- Joins the front and rear posts at the top of a media cabinet's side frame, and holds the upper edge of the side panel. The frame is glued at the factory.
- Posts: 40 square, with 320 between them. Heights below are measured down from their tops, depths from the frame's inner face, which must be flush.
- Side panel: its body stops 70.2 down. A tongue 6 thick rises from it to 64 down, and lies 9 to 15 from the inner face.
- Each post also has cross holes, up to 8 in diameter, centred 15 down.
- The cabinet's top rests on the rail. With a 45 kg television at one end, take 450 N at mid-length.
- Heated rooms, 30 to 65% humidity.
- 6,000 a year, half for each side of the cabinet.

The rail is a short beam with a groove, so it is sawn from planed pine and grooved on the router. It is 320 long, 70 high and 30 thick, which leaves its outer face 10 behind the posts' and avoids a flush joint there.

Under 450 N the moment is 36,000 N·mm. Counting only the 63 above the groove, that makes 1.8 MPa, so strength is no concern.

The groove is 6.5 wide and 7 deep, which gives the tongue room for glue. It runs right through, the simplest cut.

Each end has two 8 mm dowel holes, 16 deep, bored in a jig. They sit 30 and 50 from the top edge: the upper one clears the posts' cross holes by 7, and the lower one leaves 9 of wood to the groove. Two dowels also stop the rail from turning. Both ends are alike, so one rail serves either side. The long edges are rounded by 2.

The part in FreeCAD (millimetres):

```python
"""Upper side rail. Along y, with its inner face at x = 0, its outer edge at z = 0 and the panel's groove in the other edge.

Drawn upside down: the outer edge is the top one in the cabinet, level with the posts' tops, and z runs down from it.
"""

import FreeCAD as App
import Part
from FreeCAD import Vector

SIDE = 320
EASE = 2
SIDE_RAIL, SIDE_RAIL_HEIGHT = 30, 70
PANEL = 15
GROOVE, GROOVE_DEPTH, TONGUE = 6.5, 7, 6  # a tongue is as thick as it is long
DOWEL = 8
DOWEL_DEPTH = 16
SIDE_DOWELS = (30, 50)  # from a side rail's outer edge
BOTH = (-1, 1)
INNER_Y = SIDE / 2
PANEL_GROOVE_X = PANEL - TONGUE + GROOVE / 2  # from a side frame's inner face

rail = Part.makeBox(SIDE_RAIL, SIDE, SIDE_RAIL_HEIGHT, Vector(0, -INNER_Y, 0))
long_edges = [edge for edge in rail.Edges if edge.BoundBox.YLength > SIDE / 2]
rail = rail.makeFillet(EASE, long_edges)

groove = Part.makeBox(
    GROOVE,
    SIDE,
    GROOVE_DEPTH,
    Vector(PANEL_GROOVE_X - GROOVE / 2, -INNER_Y, SIDE_RAIL_HEIGHT - GROOVE_DEPTH),
)
rail = rail.cut(groove)

for end in BOTH:
    for z in SIDE_DOWELS:
        dowel = Part.makeCylinder(
            DOWEL / 2,
            DOWEL_DEPTH,
            Vector(SIDE_RAIL / 2, end * INNER_Y, z),
            Vector(0, -end, 0),
        )
        rail = rail.cut(dowel)

result = rail
Part.show(result)
```
